- A see-through cover for the forehead of a toy robot, where the top of the head turns down into the nose.
- Lies against the inner face of a 10 mm wide steel arch.
- Datum: the arch's first shared screw; distances run forward along its row of holes.
- More M3.5 screws at 20, 30, 40, 80 and 90 mm.
- The arch is straight to 46.5 mm, turns down 84° on an inner radius of 19.6 mm, and is straight again from 76 mm.
- Other clear panels lie under it on both straights, so it has to be thin.
- No load except a child's fingers; no sharp pieces if it breaks.
- 2,000 a year.

The cover has to be clear, thin and hard to shatter, which points to PET film. At 0.5 mm it stacks under the arch with the other panels and still keeps its curve.

It is a plain band, cut flat on a steel-rule die and bent warm over a form. A width of 24 mm shows 7 mm on each side of the arch. It runs 5 mm past the first and last screws, so it overlaps both neighbouring panels and bridges the bend between them.

There are ten rows of three 4 mm holes, and the middle column takes the arch's screws. The film sits inside the curve, so its holes there must be closer in the flat: 10 × 19.4 / 20 = 9.7 mm apart. The outer columns, 7 mm from the middle, carry no screws.

The band's four corners stand out 7 mm beyond the arch, where square ones could scratch a child's fingers. They are rounded to 3 mm in the die, and the outer holes keep their 3 mm of film to the edge.

The model, in build123d:

```python
"""Brow skin, drawn in its place on the robot.

The origin is the middle of the robot's body: x runs to the tail, so forward is -x; y runs across, and z is up.
The brief's datum, the first shared screw, crosses the middle of the arch's sheet at x = -121.4, y = 0, z = 32.1.
"""

from math import atan2, cos, degrees, radians, sin, tan
from build123d import *

PITCH = 10
WIDTH = 10
SHEET = 0.76  # 22 gauge
FILM = 0.5
BEND_R = 0.8
HOLE = 4
END = WIDTH / 2  # from a strip's last hole to its end
RAIL_Z = 16
LUG_Z = RAIL_Z + 2 * SHEET  # underside of the arch's rear end
HIP_Y = 70
ARCH_HOLES, ARCH_SLOT = 15, 4.5
ARCH_RAMP, ARCH_FALL = 25, 6  # degrees up from the body and down to the brow
ARCH_KNEE_Y, ARCH_PEAK_Y, NOSE_Y = -79.5, -112, -185.5
ARCH_PEAK_R, ARCH_BROW_R = 20, 20
BROW_W = 24
BROW_CORNER_R = 3  # the corners lie within reach of a child's fingers
X = Vector(1, 0, 0)
Z = Vector(0, 0, 1)


def frame(origin, x_dir=X, z_dir=Z):
    return Location(Plane(origin, x_dir, z_dir))


def polar(length, angle):
    return Vector(length * cos(radians(angle)), length * sin(radians(angle)))


class Fold:
    """The middle line of a bent sheet, through corners (x, z), with the radius of that line at each bend."""

    def __init__(self, corners, radii=None, thickness=SHEET):
        self.thickness, self.spans = thickness, []
        points = [Vector(*c) for c in corners]
        radii = radii or [BEND_R + thickness / 2] * (len(points) - 2)
        headings = [degrees(atan2((b - a).Y, (b - a).X)) for a, b in zip(points, points[1:])]
        here = points[0]
        for corner, radius, before, after in zip(points[1:], radii, headings, headings[1:]):
            turn = (after - before + 180) % 360 - 180
            setback = radius * tan(radians(abs(turn) / 2))
            start = corner - polar(setback, before)
            self.spans += [(here, before, (start - here).length, 0), (start, before, radius * radians(abs(turn)), turn)]
            here = corner + polar(setback, after)
        self.spans.append((here, headings[-1], (points[-1] - here).length, 0))
        self.marks = [sum(span[2] for span in self.spans[:k]) for k in range(len(self.spans) + 1)]
        self.length = self.marks[-1]

    def at(self, s, y=0, lift=0):
        """The place s along the line: x runs along it, z is square to the sheet."""
        k = max([0] + [k for k, mark in enumerate(self.marks[:-1]) if mark <= s])
        start, heading, length, turn = self.spans[k]
        run = s - self.marks[k]
        swept = turn * run / length
        chord = 2 * run * sin(radians(swept) / 2) / radians(swept) if swept else run
        point, way = start + polar(chord, heading + swept / 2), polar(1, heading + swept)
        return frame((point.X, y, point.Y), (way.X, 0, way.Y), (-way.Y, 0, way.X)) * Pos(0, 0, lift)

    def section(self, start=0, end=None, lift=0, thickness=None):
        end, half = end or self.length, (thickness or self.thickness) / 2
        stops = [start, *(m for m in self.marks if start + 1e-6 < m < end - 1e-6), end]
        edges = [Edge.make_line(*(self.at(s, 0, lift + h).position for h in (half, -half))) for s in (start, end)]
        for h in (half, -half):
            for a, b in zip(stops, stops[1:]):
                p, m, q = (self.at(s, 0, lift + h).position for s in (a, (a + b) / 2, b))
                edges.append(Edge.make_line(p, q) if ((p + q) / 2 - m).length < 1e-6 else Edge.make_three_point_arc(p, m, q))
        return Face(Wire(edges))


def punch(places, slot=0, turn=0, sheet=SHEET):
    """Kit holes, or slots with that much travel, through the sheet whose middle lies at each place."""
    with BuildSketch(*places) as holes:
        SlotCenterToCenter(slot, HOLE, rotation=turn) if slot else Circle(HOLE / 2)
    extrude(holes.sketch, 0.75 * sheet, both=True, mode=Mode.SUBTRACT)


def round_corners(place, way):
    """Rounds the film's two corners at the end that lies at this place; way is 1 if the film runs along the place's x."""
    with BuildSketch(place) as corners:
        with GridLocations(0, BROW_W, 1, 2):
            Rectangle(2 * BROW_CORNER_R, 2 * BROW_CORNER_R)
        with Locations(*[(way * BROW_CORNER_R, side * (BROW_W / 2 - BROW_CORNER_R)) for side in (1, -1)]):
            Circle(BROW_CORNER_R, mode=Mode.SUBTRACT)
    extrude(corners.sketch, 2 * FILM, both=True, mode=Mode.SUBTRACT)


HALF = SHEET / 2
PEAK_Z = LUG_Z + HALF + (ARCH_KNEE_Y - ARCH_PEAK_Y) * tan(radians(ARCH_RAMP))
BROW_Z = PEAK_Z - (ARCH_PEAK_Y - NOSE_Y) * tan(radians(ARCH_FALL))
ARCH = Fold([(END - HIP_Y, LUG_Z + HALF), (ARCH_KNEE_Y, LUG_Z + HALF), (ARCH_PEAK_Y, PEAK_Z), (NOSE_Y, BROW_Z), (NOSE_Y, -RAIL_Z)],
            [BEND_R + HALF, ARCH_PEAK_R, ARCH_BROW_R])
ARCH_S = [END + ARCH_SLOT + k * PITCH for k in range(ARCH_HOLES)]  # from the body to the nose
BROW_FIRST = 5


def turned(place, vector):
    return (place * Pos(vector)).position - place.position


def run(start, through, end, either_way=False):
    """Lays out a flat cable; the cover makes no use of it."""
    points = [start.position, *map(Vector, through), end.position]
    bisectors = [((b - a).normalized() + (c - b).normalized()).normalized() for a, b, c in zip(points, points[1:], points[2:])]
    ways = [turned(start, Z), *bisectors, -turned(end, Z)]
    across = [turned(start, X)]
    for way in ways[1:]:
        across.append((across[-1] - way * across[-1].dot(way)).normalized())
    twist = across[-1].get_signed_angle(turned(end, X), ways[-1])
    if either_way:
        twist = (twist + 90) % 180 - 90
    return [(point, v.rotate(Axis((0, 0, 0), way), twist * k / (len(ways) - 1)), way) for k, (point, v, way) in enumerate(zip(points, across, ways))]


lift, rows = HALF + FILM / 2, ARCH_S[BROW_FIRST:]
with BuildPart() as part:
    extrude(ARCH.section(rows[0] - END, rows[-1] + END, lift, FILM), BROW_W / 2, both=True)
    round_corners(ARCH.at(rows[0] - END, 0, lift), 1)
    round_corners(ARCH.at(rows[-1] + END, 0, lift), -1)
    punch([ARCH.at(s, k * (BROW_W / 2 - END), lift) for s in rows for k in (-1, 0, 1)])

result = part.part
```
